- In a track tensioner, a coil spring inside a sliding carrier has to push against a fixed cross bolt. This piece passes the push from spring to bolt.
- Carrier bore: 36 mm. The carrier slides 45 mm in all along this piece, which stands still.
- Spring: 35 mm outside, 25 mm inside, ground end. It pushes with 900 N as fitted and 1,200 N at most.
- Bolt: 10 mm, across the bore's middle, through slots 10.5 mm wide in the carrier's sides.
- From the bolt's near side to the spring's end there are 12 mm.
- Some mud and water get in.
- Two per vehicle, 24 a year.

A spring end can't rest on a round bolt by itself: it would touch at two points and tip. A solid disc spreads the push, and a spigot keeps the coil in the middle.

The disc is 35.4 mm across, so it slides with 0.3 mm a side and can't jam on a little dirt. It is far too wide to leave by the slots. Its 12 mm thickness fills the given gap and is ample. The load on each half acts about 10 mm from the bolt, so 600 N x 10 mm bends a section of 850 mm³ with 7 MPa.

The spigot is 24 mm across and 10 mm long. It has 0.5 mm a side in the spring and reaches two wires deep. 6061-T6 is strong enough, doesn't rust and is turned from bar in one go, with 0.5 mm lead-ins for assembly.

The model, in build123d:

```python
"""Spring plunger. It takes the take-up spring's push to the stop bolt."""

from build123d import *

LEAD_IN = 0.5
TAKE_UP_BORE = 36
PLUNGER_T = 12
PLUNGER_SPIGOT = (24, 10)


def outline(points, plane=Plane.XY, edge=0.0):
    """A closed sketch through (u, v) or (u, v, corner radius). Square outside corners off the axis are broken by edge."""
    spots = [Vector(p[0], p[1]) for p in points]
    sense = sum(a.cross(b).Z for a, b in zip(spots, spots[1:] + spots[:1]))
    path = []
    for k, here in enumerate(spots):
        before, after = (here - spots[k - 1]).normalized(), (spots[(k + 1) % len(spots)] - here).normalized()
        square = abs(before.dot(after)) < 1e-6 and before.cross(after).Z * sense > 0
        path += [here - before * edge, here + after * edge] if edge and square and here.X > 0 and len(points[k]) == 2 else [here]
    with BuildSketch(plane) as sketch:
        Polygon(*path, align=None)
        for point, spot in zip(points, spots):
            if len(point) > 2 and point[2]:
                fillet(sketch.vertices().sort_by_distance(spot)[0], point[2])
    return sketch.sketch


def half_section(points, edge=LEAD_IN):
    """The sketch of a turned piece through (radius, z), with its lead-ins."""
    return outline(points, Plane.XZ, edge)


def stepped(steps, start, bore=0.0):
    """Half section of a shaft or sleeve from (diameter, z of its end)."""
    points, z = [(bore / 2, start)], start
    for diameter, end in steps:
        points, z = points + [(diameter / 2, z), (diameter / 2, end)], end
    return points + [(bore / 2, z)]


with BuildPart() as plunger:
    revolve(half_section(stepped([(TAKE_UP_BORE - 0.6, PLUNGER_T), (PLUNGER_SPIGOT[0], PLUNGER_T + PLUNGER_SPIGOT[1])], 0)), Axis.Z)

result = plunger.part
```
